A micro servo needs an upper housing that covers its gears, steadies their pins and the output, and mounts it in a car by two 4.5 mm holes 34.4 mm apart. Measured up from the undersides of the screw heads, 0.3 mm below the base, and along x from the body's centre, it sits at 19.5 mm on a 28 x 13 mm frame with tapered locating tongues 0.5 mm high; pins of 1.5 and 0.8 mm end at 29.7 (x 0) and 25.8 (x −6.6), with gear tops at 27.7 and 23.8, and wheels of 10.92 mm from 21.5 to 23.6 and of 10.8 mm from 19.9 to 21.1; and the output at x 7 has a 10.84 mm wheel from 24 to 27.5, a 6.6 mm collar up to 28.75 with a lug of 5.4 mm radius, 41.5 degrees wide and centred on +x at mid-travel, and a 6 mm journal above. Journal and long pin press sideways with 30 and 43 N, the lug must stop 90 degrees each way against 0.2 N m, 1.4 mm thread-forming screws rise to 24.2 at x ±12.4, y ±4.9, and 200,000 a year see dust and damp.

At 200,000 a year, one ABS moulding can hold the ears, bearing, pin seats and stops. The roof follows the gears: low over the short pin, and high over the output and the middle pin.

The journal runs in a 6.1 mm bore. Towers hang from the roof to hold the pins in slip-fit seats, and end 0.2 mm above the gears, which limits their float. All these holes open downward, so one core forms them and keeps their spacing.

The three wheels, 10.8 to 10.92 mm across, nearly fill the 13 mm width. The room is widened round each, which leaves about 0.85 mm of wall at the output and 0.9 mm at the other two. Two 30-degree blocks under the roof stop the lug.

The ears are 1.7 mm thick, and their holes are open to the tips. Each screw has about 3 mm of full thread, over two diameters. Rebates fit the tongues within 0.01 mm, so both ends of each pin line up.

The part in CadQuery (millimetres):

```python
"""Top case."""

import cadquery as cq
from math import cos, radians, sin, tan

LENGTH, WIDTH, CORNER_R = 28, 13, 0.7
WALL = 1.05
DRAFT = 0.5
UPPER_SEAM = 19.5
ROOF_Z = 27
TOP_Z = 29.8
TONGUE_T = 0.45
TONGUE_TAPER = 5
TONGUE_PLAY = 0.1
REBATE_DEPTH = 0.65
REGISTER_PLAY = 0.01  # the tapered tongues of the upper seam seat this close, and line up the two ends of every axle
SHORT_TONGUE, END_TONGUE = 2.5, 5
POST_R, POST_BLEND, INSIDE_R = 1.7, 0.4, 0.3
EAR_SPAN, EAR_T, EAR_R, EAR_EDGE_R = 40, 1.7, 0.8, 0.15
EAR_PITCH, EAR_HOLE, EAR_SLOT, EAR_LIP_R = 34.4, 4.5, 2.3, 0.25
TURRET_X, TURRET_CHAMFER, BOSS_D, CROWN_D, CROWN_H = -0.1, 0.55, 8, 6.7, 0.1
CAP_D, CAP_H, CAP_R = 2.6, 0.6, 0.35
PAD_D, PAD_H, PAD_R = 8.9, 0.2, 0.15
SHOULDER_Z, SHOULDER_X, SHOULDER_BLEND, SHOULDER_EDGE_R = 24.8, -5.5, 8, 0.25
PANEL_X, PANEL_W, PANEL_FOOT_Z, PANEL_SLOPE, PANEL_DRAFT, PANEL_EDGE_R = -11.9, 11.5, 24.7, 30, 3, 0.15
LABEL_X, LABEL_L, LABEL_W, LABEL_DEPTH, LABEL_R = -7.9, 7.2, 10.8, 0.15, 0.25
DIMPLE_X, DIMPLE_D, DIMPLE_DEPTH, PIP_D = -6.9, 1.7, 0.25, 0.6
SCREW_X, SCREW_Y = 12.4, 4.9
SCREW_CLEAR = 1.6
SCREW_PILOT = 1.15
LOW_PILOT = 4.2
HIGH_PILOT = 8
PILOT_POINT = 1
SCREW_TIP_R = 0.15
PINION_2_TEETH, WHEEL_3_TEETH, MODULE_2 = 9, 35, 0.3
PINION_3_TEETH, OUTPUT_WHEEL_TEETH, MODULE_3 = 9, 26, 0.4
FACE_2 = 1.2
FACE_3 = 2.1
FACE_4 = 3.5
MIDDLE_X = 0
OUTPUT_X = MIDDLE_X + MODULE_3 * (PINION_3_TEETH + OUTPUT_WHEEL_TEETH) / 2
END_X = MIDDLE_X - MODULE_2 * (PINION_2_TEETH + WHEEL_3_TEETH) / 2
END_FLOAT = 0.2
FACE_GAP = 2 * END_FLOAT
END_BOSS_TOP = 20.5
WEB_T = 0.6
GEAR_2_Z = END_BOSS_TOP + WEB_T - FACE_2
GEAR_3_Z = GEAR_2_Z + FACE_2 + FACE_GAP
GEAR_2_TOP = GEAR_3_Z + FACE_3 + END_FLOAT
OUTPUT_Z = GEAR_3_Z + FACE_3 + FACE_GAP
GEAR_3_TOP = OUTPUT_Z + FACE_4 + END_FLOAT
GEAR_ROOM_R = 5.6
OUTPUT_ROOM_R = 5.65
BOSS_ROOM_R = 3
LOW_CEILING, HIGH_CEILING = 25.7, 28.9
SHUT_OFF = 2
MIDDLE_PIN_D = 1.5
MIDDLE_PIN_Z = 17.2
MIDDLE_PIN_L = 12.5
END_PIN_D = 0.8
END_PIN_Z = 19.4
END_PIN_L = 6.4
PIN_SLIP = 0.02
PIN_END_GAP = 0.15
LEAD_IN = 0.15
JOURNAL_D, JOURNAL_PLAY = 6, 0.1
COLLAR_D = 6.6
COLLAR_GAP = 0.1
TRAVEL = 90
LUG_ANGLE = 3 * 360 / OUTPUT_WHEEL_TEETH
STOP_ANGLE = 30
STOP_GAP = 0.25
SCREW_PLACES = [(i * SCREW_X, j * SCREW_Y) for i in (-1, 1) for j in (-1, 1)]
ROOM_L, ROOM_W = LENGTH - 2 * WALL, WIDTH - 2 * WALL


def level(z, x=0.0):
    return cq.Workplane("XY", origin=(x, 0, z))


def polar(r, angle):
    return r * cos(radians(angle)), r * sin(radians(angle))


def lean(height, angle=DRAFT):
    return height * tan(radians(angle))


def rounded_rectangle(length, width, r):
    return cq.Sketch().rect(length, width).vertices().fillet(r)


def cone(bottom_r, top_r, height, x, y, z):
    """Upright cone standing at height z."""
    return cq.Workplane(obj=cq.Solid.makeCone(bottom_r, top_r, height, cq.Vector(x, y, z)))


def across(points):
    """A side profile, drawn in x and z, carried across the whole width."""
    return cq.Workplane("XZ", origin=(0, WIDTH, 0)).polyline(points).close().extrude(2 * WIDTH)


def sector(inner_r, outer_r, start, end, plane):
    middle = (start + end) / 2
    return (
        plane.moveTo(*polar(inner_r, start))
        .threePointArc(polar(inner_r, middle), polar(inner_r, end))
        .lineTo(*polar(outer_r, end))
        .threePointArc(polar(outer_r, middle), polar(outer_r, start))
        .close()
    )


def room_outline():
    """The inside of the case, with a screw post in each corner."""
    return (
        cq.Sketch()
        .rect(ROOM_L, ROOM_W)
        .push(SCREW_PLACES)
        .circle(POST_R, mode="s")
        .reset()
        .clean()
        .vertices()
        .fillet(POST_BLEND)
    )


def tongue_rebates():
    """Rebates for the tongues that locate the upper seam, which stand between the wheels and at the ends."""
    thick = TONGUE_T + REGISTER_PLAY + INSIDE_R
    shift = (TONGUE_T + REGISTER_PLAY - INSIDE_R) / 2
    return (
        level(UPPER_SEAM)
        .rarray(MIDDLE_X - END_X, ROOM_W + 2 * shift, 2, 2)
        .rect(SHORT_TONGUE + 2 * TONGUE_PLAY, thick)
        .rarray(ROOM_L + 2 * shift, 1, 2, 1)
        .rect(thick, END_TONGUE + 2 * TONGUE_PLAY)
        .extrude(REBATE_DEPTH, taper=TONGUE_TAPER)
    )


def bore(d, start, end, x):
    """A hole from height start to end, with a lead-in at its mouth; its half section is revolved about its axis."""
    r = d / 2
    section = [(0, start), (r + LEAD_IN, start), (r, start + LEAD_IN), (r, end), (0, end)]
    return (
        cq.Workplane("XZ")
        .polyline([(x + u, z) for u, z in section])
        .close()
        .revolve(360, (x, 0, 0), (x, 1, 0))
    )


def drafted_room(outline, height):
    """What a core leaves: the outline drawn out with draft, its far edges rounded."""
    return outline.extrude(height, taper=DRAFT).faces(">Z").edges().fillet(INSIDE_R)


def top_case_room():
    """The gear room: low under the shoulder, high in the turret, and widened at the wheels."""
    inner_x = TURRET_X + WALL
    room = level(UPPER_SEAM).placeSketch(room_outline()).extrude(HIGH_CEILING - UPPER_SEAM, taper=DRAFT)
    room = room.cut(across([
        (-LENGTH / 2, PANEL_FOOT_Z - WALL), (SHOULDER_X, LOW_CEILING), (inner_x, LOW_CEILING),
        (inner_x + lean(TOP_Z - LOW_CEILING), TOP_Z), (-LENGTH / 2, TOP_Z),
    ]))
    ceilings = room.faces().filter(lambda f: f.normalAt().z > 0.9)
    room = ceilings.edges().fillet(INSIDE_R)
    for x, r, top in ((END_X, GEAR_ROOM_R, GEAR_3_Z + INSIDE_R), (MIDDLE_X, GEAR_ROOM_R, OUTPUT_Z + INSIDE_R),
                      (OUTPUT_X, OUTPUT_ROOM_R, HIGH_CEILING)):
        room = room.union(drafted_room(level(UPPER_SEAM, x).circle(r), top - UPPER_SEAM))
    under_panel = level(GEAR_3_Z, LABEL_X + WALL).placeSketch(
        rounded_rectangle(LABEL_L, PANEL_W - 2 * WALL, POST_BLEND))
    room = room.union(drafted_room(under_panel, LOW_CEILING - GEAR_3_Z))
    return room.union(drafted_room(level(OUTPUT_Z, MIDDLE_X).circle(BOSS_ROOM_R), HIGH_CEILING - OUTPUT_Z))


height = TOP_Z - UPPER_SEAM
case = level(UPPER_SEAM).placeSketch(rounded_rectangle(LENGTH, WIDTH, CORNER_R)).extrude(height, taper=DRAFT)

# Sloping shoulder, low roof and the turret's front
step = across([
    (-LENGTH / 2, SHOULDER_Z), (SHOULDER_X, ROOF_Z), (TURRET_X, ROOF_Z),
    (TURRET_X + lean(TOP_Z - ROOF_Z), TOP_Z), (-LENGTH / 2, TOP_Z),
])
step = step.edges(cq.selectors.NearestToPointSelector((SHOULDER_X, 0, ROOF_Z))).fillet(SHOULDER_BLEND)
case = case.cut(step)

# Round boss over the middle pin, chamfered with the turret
case = case.union(cone(BOSS_D / 2, BOSS_D / 2 - lean(TOP_Z - ROOF_Z), TOP_Z - ROOF_Z, MIDDLE_X, 0, ROOF_Z))
case = case.faces(">Z").edges().chamfer(TURRET_CHAMFER)
rim = [e for e in case.edges().vals()
       if PANEL_FOOT_Z < e.BoundingBox().zmin and e.BoundingBox().zmax < ROOF_Z + 0.01
       and (abs(e.Center().y) > WIDTH / 2 - CORNER_R or e.Center().x < CORNER_R - LENGTH / 2)]
corners = [e for e in case.edges().vals()
           if e.Center().z > ROOF_Z and abs(e.Center().x - TURRET_X) < CORNER_R
           and abs(e.Center().y) > WIDTH / 2 - CORNER_R and e.Length() > 2 * TURRET_CHAMFER]
case = case.newObject(rim + corners).fillet(SHOULDER_EDGE_R)
for x, d, h, r in ((MIDDLE_X, CAP_D, CAP_H, CAP_R), (OUTPUT_X, PAD_D, PAD_H, PAD_R)):
    case = case.union(level(TOP_Z, x).circle(d / 2).extrude(h).faces(">Z").edges().fillet(r))
case = case.union(cone(CROWN_D / 2, CROWN_D / 2 - CROWN_H / 2, CROWN_H, MIDDLE_X, 0, TOP_Z))

# Label panel, with its recess and dimple
sections = []
for z in (PANEL_FOOT_Z, ROOF_Z):
    front, back = PANEL_X - lean(ROOF_Z - z, PANEL_SLOPE), LABEL_X + LABEL_L / 2
    outline = level(z, (front + back) / 2).rect(back - front, PANEL_W + 2 * lean(ROOF_Z - z, PANEL_DRAFT))
    sections.append(outline.val())
panel = cq.Workplane(obj=cq.Solid.makeLoft(sections, True))
panel = panel.faces("<X").edges("not <Z").fillet(PANEL_EDGE_R)
case = case.union(panel)
label_z = ROOF_Z - LABEL_DEPTH
case = case.cut(
    level(label_z, LABEL_X).placeSketch(rounded_rectangle(LABEL_L, LABEL_W, LABEL_R)).extrude(LABEL_DEPTH))
dimple_z = label_z - DIMPLE_DEPTH
case = case.cut(cone(DIMPLE_D / 2 - DIMPLE_DEPTH, DIMPLE_D / 2, DIMPLE_DEPTH, DIMPLE_X, 0, dimple_z))
case = case.union(cone(PIP_D / 2, PIP_D / 4, DIMPLE_DEPTH, DIMPLE_X, 0, dimple_z))

# Ears
ears = level(UPPER_SEAM).placeSketch(rounded_rectangle(EAR_SPAN, WIDTH, EAR_R)).extrude(EAR_T, taper=DRAFT)
ear_holes = (
    cq.Sketch()
    .push([(-EAR_PITCH / 2, 0), (EAR_PITCH / 2, 0)])
    .circle(EAR_HOLE / 2)
    .reset()
    .push([(-EAR_SPAN / 2, 0), (EAR_SPAN / 2, 0)])
    .rect(EAR_HOLE, EAR_SLOT)
    .reset()
    .clean()
)
ears = ears.cut(level(UPPER_SEAM).placeSketch(ear_holes).extrude(EAR_T))
lips = [e for e in ears.edges().vals()
        if abs(abs(e.Center().y) - EAR_SLOT / 2) < 0.01 and e.Length() > EAR_T - 0.01]
ears = ears.newObject(lips).fillet(EAR_LIP_R)
ears = ears.faces(">Z").edges().fillet(EAR_EDGE_R)
case = case.union(ears)

# Gear room, pin seats and stops
case = case.cut(top_case_room())
case = case.cut(tongue_rebates())
for x, d, gear_top, ceiling, pin_top in ((END_X, END_PIN_D, GEAR_2_TOP, LOW_CEILING, END_PIN_Z + END_PIN_L),
                                         (MIDDLE_X, MIDDLE_PIN_D, GEAR_3_TOP, HIGH_CEILING, MIDDLE_PIN_Z + MIDDLE_PIN_L)):
    under = gear_top + END_FLOAT
    seat_r = d / 2 + WALL
    case = case.union(cone(seat_r, seat_r + lean(ceiling - under, SHUT_OFF), ceiling - under, x, 0, under))
    case = case.cut(bore(d + PIN_SLIP, under, pin_top + PIN_END_GAP, x))
stop_z, meets = OUTPUT_Z + FACE_4 + STOP_GAP, TRAVEL + LUG_ANGLE / 2
for start in (meets, -meets - STOP_ANGLE):
    stop = sector(COLLAR_D / 2 + COLLAR_GAP, OUTPUT_ROOM_R, start, start + STOP_ANGLE, level(stop_z, OUTPUT_X))
    case = case.union(stop.extrude(HIGH_CEILING - stop_z))
case = case.cut(bore(JOURNAL_D + JOURNAL_PLAY, HIGH_CEILING, TOP_Z + PAD_H, OUTPUT_X))
for x, y in SCREW_PLACES:  # the pilots run on past the screws, to core the posts
    depth = HIGH_PILOT if x > TURRET_X else LOW_PILOT
    end_r = SCREW_PILOT / 2 - lean(depth)
    case = case.cut(cone(SCREW_PILOT / 2, end_r, depth, x, y, UPPER_SEAM))
    case = case.cut(cone(end_r, SCREW_TIP_R, PILOT_POINT, x, y, UPPER_SEAM + depth))
    case = case.cut(cone(SCREW_CLEAR / 2, SCREW_CLEAR / 2 - 3 * LEAD_IN, 3 * LEAD_IN, x, y, UPPER_SEAM))

result = case
```
